This piece mounts a servo motor on a packaging machine: measured from its mounting face, it centres in a bore for a 60 j6 pilot 2.5 mm high, takes M5 cap screws near the diagonals on either a 75 or an 82 mm circle, and holds a sealed 17 x 40 x 12 bearing whose front lies 12 mm behind the face. The motor housing, about 70 mm square with relieved corners, starts 21 mm behind the face with a 62 H7 bore and four M4 threads, one 20 mm right, seen from behind, and 28.5 mm up from the axis and the rest at quarter turns, for screws put in from the front with low heads, 7 mm wide and 3.1 mm high; the winding begins at 29.5 mm, and an M4 earth stud stands on top 8 mm behind the face. The bearing brings 842 N radially and about 200 N axially in shocks, the joint must keep IP54, and 3,000 are needed a year.

The piece joins two bores and a bearing on one axis, so it is cast in A356 and turned on pilot, bearing seat and spigot. Gravity dies suit 3,000 a year.

- **Bearing:** the 39.988 mm seat ends at a 35 mm shoulder. A groove in front takes a circlip, over a 1 mm shim.
- **Housing joint:** a 61.9 mm spigot enters the bore by 6 mm. Its groove leaves 1.2 mm for a 1.5 mm O-ring, a 20% squeeze.
- **Mounting slots:** they are 5.5 mm wide and run from one bolt circle to the other. Their inner ends are turned by 1.2°, which leaves 1.1 mm of metal beside the housing screws' counterbores; straight slots would leave 0.4 mm. Scallops of 8.8 mm clear the M5 heads.
- **Pockets:** four pockets round the bearing seat avoid a thick lump in the casting. The rib between them is 8 mm wide at the top.
- **Edges:** those a hand meets on the face are broken by 0.3 mm.

The model, in CadQuery:

```python
"""Front flange. The origin is on the axis, in the mounting face; z runs back and y up."""

from math import atan2, cos, degrees, hypot, radians, sin, sqrt, tan
import cadquery as cq

FLANGE, FLANGE_R, PLATE_T, NECK_END, NECK_TOP = 70, 3.5, 6.3, 21, 34
HALF = FLANGE / 2
PILOT_D, PILOT_H = 60, 2.5  # IEC 60072 spigot, 60 j6
DISH_TOP_D, DISH_D, DISH_FLOOR = 54, 50, 0.5
SLOT_W, SLOT_OUT_PCD, SLOT_IN_PCD, SLOT_TWIST = 5.5, 82, 75, 1.2  # for M5 bolts
SCALLOP_D = 8.8
FLANGE_SCREW, FLANGE_SEAT, FLANGE_CBORE_D = (20, 28.5), 3.3, 7.4
SIDE_R, RELIEF, RELIEF_R, CORNER_R = 73, 23.2, 3, 2.5
SPIGOT_END, SHOULDER_D = 27, 35
POCKET_IN, POCKET_OUT, POCKET_FLOOR, RIB, STUD_RIB = 23.5, 28.3, 17, 4, 8
STUD_AT = 8
STUD_SEAT = 33.7
STUD_SEAT_D = 10
DRAFT = 1.5
CORE_DRAFT = 2.5
LEAD_IN = 0.5
SPIGOT_PLAY = 0.1
CAST_STOCK = 1.2  # left on the casting for turning
EDGE_BREAK = 0.3  # on the cut edges that a hand meets
GLAND_W = 2
GLAND_DEPTH = 1.2
FLANGE_GLAND = 23
STATOR_D = 62
FRONT_BEARING, FRONT_AT = (17, 40, 12, 24.4), 12  # 6203: bore, outside, width, inner ring
SHIM_T = 1
BORE_CLIP = (42.5, 1.75, 1.85)
FRONT_SEAT_D = FRONT_BEARING[1] - 0.012
THREAD = {2.5: (2.9, 2.05, 0.45), 3: (3.4, 2.5, 0.5), 4: (4.5, 3.3, 0.7), 5: (5.5, 4.2, 0.8)}
STUD_TAP = 9.2


def turn(point, angle):
    a = radians(angle)
    return point[0] * cos(a) - point[1] * sin(a), point[0] * sin(a) + point[1] * cos(a)


def slope(angle):
    return tan(radians(angle))


def lathe(points):
    """Half section, as (radius, z), revolved about Z."""
    return cq.Workplane("XZ").polyline(points).close().revolve(360, (0, 0, 0), (0, 1, 0))


def panel(half_x, y0, y1, radius, z, height):
    """A drafted block with rounded corners."""
    section = cq.Sketch().rect(2 * half_x, y1 - y0).vertices().fillet(radius)
    return cq.Workplane("XY", origin=(0, (y0 + y1) / 2, z)).placeSketch(section).extrude(height, taper=DRAFT)


def discs(points, d, z, height):
    return cq.Workplane("XY", origin=(0, 0, z)).pushPoints(points).circle(d / 2).extrude(height)


def drill_depth(size, depth):
    return depth + 1.6 * THREAD[size][2]


def tapped(size, depth):
    """Half section of a blind tapped hole: thread, the tap drill's run-on and its point."""
    core, deep = THREAD[size][1] / 2, drill_depth(size, depth)
    return [(size / 2, 0), (size / 2, -depth), (core, -depth), (core, -deep), (0, -deep - core * slope(20))]


def body_section(grow=0, corner=CORNER_R):
    """The motor's section: four bowed sides with relieved corners."""
    relief = RELIEF + grow
    side = HALF - SIDE_R + sqrt((SIDE_R + grow) ** 2 - relief ** 2)
    outline = cq.Workplane("XY").moveTo(side, -relief)
    for a in (0, 90, 180, 270):
        outline = (
            outline.threePointArc(turn((HALF + grow, 0), a), turn((side, relief), a))
            .lineTo(*turn((relief, relief), a))
            .lineTo(*turn((relief, side), a))
        )
    reach = relief + 1
    inner = cq.selectors.BoxSelector((-reach, -reach, -1), (reach, reach, 1))
    return (
        cq.Sketch()
        .face(outline.close().val())
        .vertices(-inner)
        .fillet(corner + grow)
        .reset()
        .vertices(inner)
        .fillet(RELIEF_R - grow)
        .reset()
    )


FLANGE_SCREWS = [turn(FLANGE_SCREW, 90 * k) for k in range(4)]
SLOTS = [(turn((SLOT_OUT_PCD / 2, 0), 45 + 90 * k), turn((SLOT_IN_PCD / 2, 0), 45 - SLOT_TWIST + 90 * k)) for k in range(4)]
SCALLOPS = [inner for _, inner in SLOTS]


def flange_casting():
    """The front flange as it leaves the die, with stock on face, pilot, spigot and bore."""
    face, back, bore = -CAST_STOCK, SPIGOT_END + CAST_STOCK, FRONT_BEARING[1] / 2 - CAST_STOCK
    pilot, spigot, seat = PILOT_D / 2 + CAST_STOCK, STATOR_D / 2 + CAST_STOCK, FRONT_AT + FRONT_BEARING[2] - CAST_STOCK
    flange = (
        cq.Workplane("XY", origin=(0, 0, face))
        .placeSketch(body_section(grow=(NECK_END + CAST_STOCK) * slope(DRAFT)))
        .extrude(NECK_END + 2 * CAST_STOCK, taper=DRAFT)
        .intersect(panel(FLANGE, -HALF, NECK_TOP + NECK_END * slope(DRAFT) / 2, 2, face, NECK_END + 3))
        .union(panel(HALF, -HALF, HALF, FLANGE_R, face, PLATE_T + CAST_STOCK))
        .union(lathe([(0, -PILOT_H - CAST_STOCK), (pilot, -PILOT_H - CAST_STOCK), (pilot + 0.2, face),
                      (spigot + 0.3, NECK_END), (spigot, back), (0, back)]))
        .cut(lathe([(0, -PILOT_H - CAST_STOCK), ((DISH_TOP_D - CAST_STOCK) / 2, -PILOT_H - CAST_STOCK),
                    ((DISH_D - CAST_STOCK) / 2, DISH_FLOOR - CAST_STOCK), (bore, DISH_FLOOR - CAST_STOCK), (bore - 0.8, seat),
                    (SHOULDER_D / 2 - CAST_STOCK, seat), (SHOULDER_D / 2 - CAST_STOCK - 0.3, back), (0, back)]))
    )
    # Four pockets between the ribs of the bearing boss
    pockets = (
        cq.Sketch()
        .circle(POCKET_OUT)
        .circle(POCKET_IN, mode="s")
        .rect(FLANGE, RIB, mode="s")
        .rect(RIB, FLANGE, mode="s")
        .push([(0, HALF / 2)])
        .rect(STUD_RIB, HALF, mode="s")
        .reset()
        .vertices()
        .fillet(1.5)
        .reset()
    )
    return flange.cut(
        cq.Workplane("XY", origin=(0, 0, back)).placeSketch(pockets).extrude(POCKET_FLOOR - back, taper=CORE_DRAFT)
    )


def flange_front():
    """Turned face, from the rim to the dish's floor."""
    r = PILOT_D / 2
    return [(FLANGE, 0), (r, 0), (r, LEAD_IN - PILOT_H), (r - LEAD_IN, -PILOT_H), (DISH_TOP_D / 2, -PILOT_H), (DISH_D / 2, DISH_FLOOR)]


bore, seat, clip = FRONT_SEAT_D / 2, FRONT_AT + FRONT_BEARING[2], FRONT_AT - SHIM_T
spigot = (STATOR_D - SPIGOT_PLAY) / 2
gland = STATOR_D / 2 - GLAND_DEPTH
turning = lathe([*flange_front(), (bore + LEAD_IN, DISH_FLOOR), (bore, DISH_FLOOR + LEAD_IN), (bore, clip - BORE_CLIP[2]), (BORE_CLIP[0] / 2, clip - BORE_CLIP[2]),
                 (BORE_CLIP[0] / 2, clip), (bore, clip), (bore, seat), (SHOULDER_D / 2, seat), (SHOULDER_D / 2, SPIGOT_END),
                 (spigot - LEAD_IN, SPIGOT_END), (spigot, SPIGOT_END - LEAD_IN), (spigot, FLANGE_GLAND + GLAND_W), (gland, FLANGE_GLAND + GLAND_W),
                 (gland, FLANGE_GLAND), (spigot, FLANGE_GLAND), (spigot, NECK_END), (FLANGE, NECK_END), (FLANGE, SPIGOT_END + 2),
                 (0, SPIGOT_END + 2), (0, -PILOT_H - 2), (FLANGE, -PILOT_H - 2)])

slots = cq.Workplane("XY")
for outer, inner in SLOTS:
    dx, dy = outer[0] - inner[0], outer[1] - inner[1]
    slots = slots.moveTo((outer[0] + inner[0]) / 2, (outer[1] + inner[1]) / 2).slot2D(
        hypot(dx, dy) + SLOT_W, SLOT_W, degrees(atan2(dy, dx))
    )

flange = (
    flange_casting()
    .cut(turning)
    .cut(slots.extrude(PLATE_T))
    .cut(discs(SCALLOPS, SCALLOP_D, PLATE_T, NECK_END))
    .cut(discs(FLANGE_SCREWS, FLANGE_CBORE_D, 0, FLANGE_SEAT))
    .cut(discs(FLANGE_SCREWS, THREAD[4][0] - 0.2, 0, NECK_END))
)
flange = (
    flange.faces("|Z")
    .filter(lambda f: abs(f.Center().z) < 0.01)
    .edges()
    .filter(lambda e: hypot(e.Center().x, e.Center().y) > PILOT_D / 2 + 0.1)
    .chamfer(EDGE_BREAK)
)
stud_hole = (
    cq.Workplane("XY", origin=(0, STUD_SEAT, STUD_AT))
    .polyline([(0, 3), (STUD_SEAT_D / 2, 3), (STUD_SEAT_D / 2, 0), *tapped(4, STUD_TAP)])
    .close()
    .revolve(360, (0, 0, 0), (0, 1, 0))
)

result = flange.cut(stud_hole)
```
